This block anchors the signal lead on top of a vacuum motor's rear cover.
- Datum: centre of the 7 mm wire hole in the flat top, x forwards.
- Another block, 31.4 wide and 13 high, stands across the way with its near face at x = 25. The lead must leave forwards and get past it without a sharp bend.
- Lead: 5 diameter, with a crimped flange 8.4 x 1.2, a hexagon 5.8 across flats and 4 long behind that, and a rubber bush 9.6 x 3.5 in front.
- Six 0.7 wires turn down from the lead into the hole, through a grommet whose loose brim, 9.4 in diameter and sunk 0.1 below the cover's top, must be held down.
- M2.5 threads in the cover at x = -0.2, 12.5 either side.
- 100 N pull or push on the lead, and twist; the lead is connected first.
- Room: 36 wide, 15 high, x from -10 to 16.
- High vacuum, bake-outs at 180 °C. 300 a year.

A lead that left straight ahead would run into the other block. At 45 degrees from the wire hole it passes that block's corner with about 4 mm to spare: (25 - 15.7) / 1.41, less half the lead.

So the front corner is cut off at 45 degrees, 9.7 each way, and the lead leaves square to the cut. That keeps the wall in front of the bush an even 2 mm. Behind it a cross slot 4.4 long and 8.8 high squeezes the bush both ways and shuts in the crimped flange, which takes pull and push. A 6.2 channel stops the hexagon, 6.7 over its corners, from twisting. Over the hole the channel opens to 8 diameter, so the wires can bend down.

All these rooms open below, since the block comes down over a connected lead. It is milled from 304 in two set-ups, 20.5 x 31.4 x 13, and its flat underside covers the edge of the grommet's brim.

The model, in OpenSCAD:

```openscad
// Signal block, built on its underside: x runs back from its front face, and the wire hole lies at x = 13.5, y = 0.1.

$fn = 96;
eps = 0.01;

CLEARANCE = 2.9;  // hole for a 2.5 mm screw
BLOCK_W = 31.4;
BLOCK_TOP_W = 24.6;
BLOCK_H = 13;
BLOCK_SIDE_H = 5.3;
BLOCK_R = 3;
BLOCK_FRONT_R = 0.8;
BLOCK_SCREW_Y = 12.5;
BLOCK_SEAT_H = 5;
BLOCK_SEAT_W = 6;
LEAD_H = 4.4;
LEAD_ARCH_W = 5.2;  // open below, so that the block comes down over the connected lead
CHAMBER_L = 4.4;
CHAMBER_W = 10.6;
CHAMBER_H = 2 * LEAD_H;
CHAMBER_R = 1.6;
CHAMBER_WALL = 2;
CHANNEL_W = 6.2;
FERRULE_T = 1.2;
FERRULE_START = CHAMBER_WALL + CHAMBER_L - FERRULE_T;
BEND_ROOM_D = 8;

// the lead enters at mouth and runs along heading to the hole
block_length = 20.5;
block_screw = 13.7;
block_corner = 9.7;
block_mouth = [3.8, 9.8];
block_heading = -45;
block_hole = 13.7;

// Slot along x, centred, with its length measured between the arc centres.
module slot(length, width) {
    hull()
        for (side = [1, -1])
            translate([side * length / 2, 0])
                circle(d = width);
}

// Places children in the lead's frame: x runs along the lead from the mouth.
module in_block() {
    translate(block_mouth)
        rotate(block_heading)
            children();
}

module block_plan() {
    half = BLOCK_W / 2;
    inset = BLOCK_FRONT_R * tan(22.5);  // from a 135 degree corner to the start of its fillet
    hull() {
        for (side = [1, -1])
            translate([block_length - BLOCK_R, side * (half - BLOCK_R)])
                circle(BLOCK_R);
        for (p = [
            [BLOCK_FRONT_R, -half + BLOCK_FRONT_R],
            [BLOCK_FRONT_R, half - block_corner - inset],
            [block_corner + inset, half - BLOCK_FRONT_R]
        ])
            translate(p)
                circle(BLOCK_FRONT_R);
    }
}

// A cross slot for the bush and the ferrule's flange, and a channel that keeps its hexagon from turning and leads on to the hole.
module chamber_plan() {
    start = CHAMBER_WALL + CHAMBER_L;
    translate([CHAMBER_WALL + CHAMBER_L / 2, 0])
        offset(r = CHAMBER_R)
            square([CHAMBER_L - 2 * CHAMBER_R, CHAMBER_W - 2 * CHAMBER_R], center = true);
    translate([(start + block_hole) / 2, 0])
        slot(block_hole - start, CHANNEL_W);
    // room for the cores' bend
    translate([block_hole, 0])
        circle(d = BEND_ROOM_D);
}

// Sloping flanks, carried down to the underside; the plan trims them to the upright sides.
module flanks() {
    slope = (BLOCK_W - BLOCK_TOP_W) / 2 / (BLOCK_H - BLOCK_SIDE_H);
    foot = BLOCK_W / 2 + slope * BLOCK_SIDE_H;
    translate([-eps, 0, 0])
        rotate([90, 0, 90])
            linear_extrude(block_length + 2 * eps)
                polygon([
                    [-foot, 0],
                    [foot, 0],
                    [BLOCK_TOP_W / 2, BLOCK_H],
                    [-BLOCK_TOP_W / 2, BLOCK_H]
                ]);
}

difference() {
    intersection() {
        flanks();
        translate([0, 0, -eps])
            linear_extrude(BLOCK_H + 2 * eps)
                block_plan();
    }

    in_block() {
        translate([0, 0, -eps])
            linear_extrude(CHAMBER_H + eps)
                chamber_plan();

        // arch for the lead
        translate([-eps, 0, 0])
            rotate([90, 0, 90])
                linear_extrude(FERRULE_START + eps)
                    rotate(90)
                        slot(2 * LEAD_H, LEAD_ARCH_W);
    }

    for (side = [1, -1]) {
        // seats of the screw heads, open to the side
        translate([block_screw, side * (BLOCK_SCREW_Y + BLOCK_SEAT_W / 2), BLOCK_SEAT_H])
            linear_extrude(BLOCK_H)
                rotate(90)
                    slot(BLOCK_SEAT_W, BLOCK_SEAT_W);

        translate([block_screw, side * BLOCK_SCREW_Y, -eps])
            cylinder(d = CLEARANCE, h = BLOCK_H + 2 * eps);
    }
}
```
